The lifting column of a sheet loader is a welded box, 1,330 mm high, and this part is one of its narrow walls. It stands between two face plates that are 134 mm apart. From its lower end and middle line, two stop blocks are screwed on at heights 213.5 and 1,263.5, 50 mm off the middle, each with two M8 screws 24 mm apart. A falling column meets a shock absorber there with about 9 kN. A 12 mm service pin enters at height 488, 53 mm off the middle on the other side, and must hold the loaded column, 335 kg. Leads pass in near height 400, and hoses inside must be reachable. The stops and the pin must agree with the column's ground rail seats. 30 are needed a year.

I choose 8 mm S235, laser cut to 134 × 1,330 mm. Five 70 mm holes at 243 mm pitch give access and save weight. The leads use the second, at height 403. Each hole leaves 32 mm of plate on both sides.

The threads for the stop's two M8 screws are tapped through the full 8 mm. If they take the blow by bearing alone, the plate sees 9,000 / (2 × 8 × 8) = 70 N/mm². They lie beside the row of large holes, not in it.

The service pin has a 13 mm hole, so it finds its way in with 1 mm to spare. The loaded column presses on it with 3,290 / (12 × 8) = 34 N/mm².

Welding moves the wall. The stops' threads and the pin's hole are therefore drilled afterwards, in a jig that lies on the rail seats.

The model, in CadQuery:

```python
"""Ram far side: the column's narrow wall, laid flat.

x runs from its middle line, y is the height from its lower end, and its outer face lies on z = 0.
"""

import cadquery as cq

SIDES = (1, -1)


def row(count, pitch, middle=0):
    return [middle + (k - (count - 1) / 2) * pitch for k in range(count)]


TOWER_H = 1630
GIRDER_H = 200
FRAME_TOP = TOWER_H + GIRDER_H
PAD_T = 14.5
X_BLOCK = (48, 7.5, 100, 68, 18, 138, 106, 82, 62, 10, 18)
X_SEAT_Z = FRAME_TOP + PAD_T
LIFT = (-535, 265)
CARRIAGE_T = 25
CARRIAGE_SEAT = 6
CARRIAGE_Z = X_SEAT_Z + X_BLOCK[0] - CARRIAGE_SEAT
ARM_H = 170
ARM_Z = CARRIAGE_Z + CARRIAGE_T
ARM_MID = ARM_Z + ARM_H / 2
RAM_Y = 3645
RAM_D = 150
RAM_Z = 1443
RAM_L = 1330
RAM_T = 8
RAM_SIDE_HOLE = 70
RAM_HOLES = row(5, 243, 646)
BUFFER_H = 30
STRIKER_T = 40
Z_ABSORBER = (25, 90, 25, 30)
ABSORBER_BUTTON = 10
ABSORBER_OUT = 30
Z_BUFFER_Y = 3595
RAM_STOP_L = 50
Z_POST_Z = ARM_MID + 65
Z_ABSORBER_Z = Z_POST_Z + STRIKER_T / 2 + ABSORBER_OUT
Z_TIPS = (Z_ABSORBER_Z + Z_ABSORBER[2] + ABSORBER_BUTTON, ARM_MID - STRIKER_T / 2 - BUFFER_H)  # an absorber meets the falling ram, a buffer the rising one
RAM_STOP_Z = [tip - end + s * RAM_STOP_L / 2 for tip, end, s in zip(Z_TIPS, LIFT, SIDES)]
RAM_STOP_HOLES = row(2, 24)
LOCK_Y = 3698
LOCK_Z = 1931
LOCK_HOLE = 13


def make_ram_near_side():
    return (
        cq.Workplane("XY")
        .box(RAM_D - 2 * RAM_T, RAM_L, RAM_T, centered=(True, False, False))
        .faces(">Z")
        .workplane(origin=(0, 0, RAM_T))
        .pushPoints([(0, y) for y in RAM_HOLES])
        .hole(RAM_SIDE_HOLE)
    )


side = (
    make_ram_near_side()
    .faces(">Z")
    .workplane(origin=(0, 0, RAM_T))
    .pushPoints([(Z_BUFFER_Y - RAM_Y, z + v - RAM_Z) for z in RAM_STOP_Z for v in RAM_STOP_HOLES])
    .hole(8)
    .pushPoints([(LOCK_Y - RAM_Y, LOCK_Z - RAM_Z)])
    .hole(LOCK_HOLE)  # takes the service lock's pin; placed from the ground rail seats
)

result = side
```
